- Turns a saw's rip fence slightly, to match a blade that cuts off line.
- Datum: the axis of an upright spindle, 8.0 mm in diameter, with a flat 3 mm from its axis.
- The fence's back face stands 19.1 mm from that axis. It rocks on pads 74 mm away along the fence.
- Needed correction: at least 0.8 degrees each way, within a quarter turn of the spindle each way.
- The spindle also moves 0.44 mm up or down in that quarter turn.
- Height available in the carrier: 19 mm.
- Load: about 100 N from hand pressure on the fence at the blade, 246 mm from the pads, which is 330 N on the part. The M8 knob that clamps the fence, 30 mm from the pads, adds about 510 N when tightened with 2 N m.
- The part goes in from the fence's side, before the fence goes on. A window of 40 x 20 mm in the carrier's far wall leaves its rim within reach afterwards.
- 1,500 a year.

A correction of 0.8 degrees over 74 mm is 1.03 mm. An eccentric disc with 1.2 mm throw gives 0.93 degrees each way in a quarter turn. A screw pushing straight would need a pitch of over 4 mm for that.

The disc is 38 mm in diameter. At mid-setting its rim then lies 0.1 mm behind the fence's line, so the fence stands within 0.1 degrees of straight. It is 9 mm thick, so the spindle's small rise never takes the rim off the fence.

It is turned from free-cutting bar, with the 8.1 mm bore set off centre, and blackened.

A radial M5 thread takes a set screw onto the spindle's flat. It opens towards the fence, the side from which the disc goes in. Half a turn of the spindle brings it to the carrier's window, where it can be tightened again with the fence on. At mid-setting the fence therefore bears on two narrow lands beside the hole, 3.6 mm in all. Under the full 840 N they press a line about 0.5 mm wide and 0.002 mm deep into the aluminium fence, which does not alter its angle.

The model, in FreeCAD:

```python
"""Drift cam."""

import FreeCAD as App
import Part
from FreeCAD import Vector

DRIFT_D = 38
DRIFT_BORE = 8.1
DRIFT_T = 9
DRIFT_THROW = 1.2

cam = Part.makeCylinder(DRIFT_D / 2, DRIFT_T, Vector(0, DRIFT_THROW, 0))
cam = cam.makeChamfer(0.5, [e for e in cam.Edges if isinstance(e.Curve, Part.Circle)])

bore = Part.makeCylinder(DRIFT_BORE / 2, DRIFT_T)
cross_hole = Part.makeCylinder(5 / 2, DRIFT_D, Vector(0, 0, DRIFT_T / 2), Vector(1, 0, 0))

result = cam.cut(bore).cut(cross_hole).removeSplitter()
Part.show(result)
```
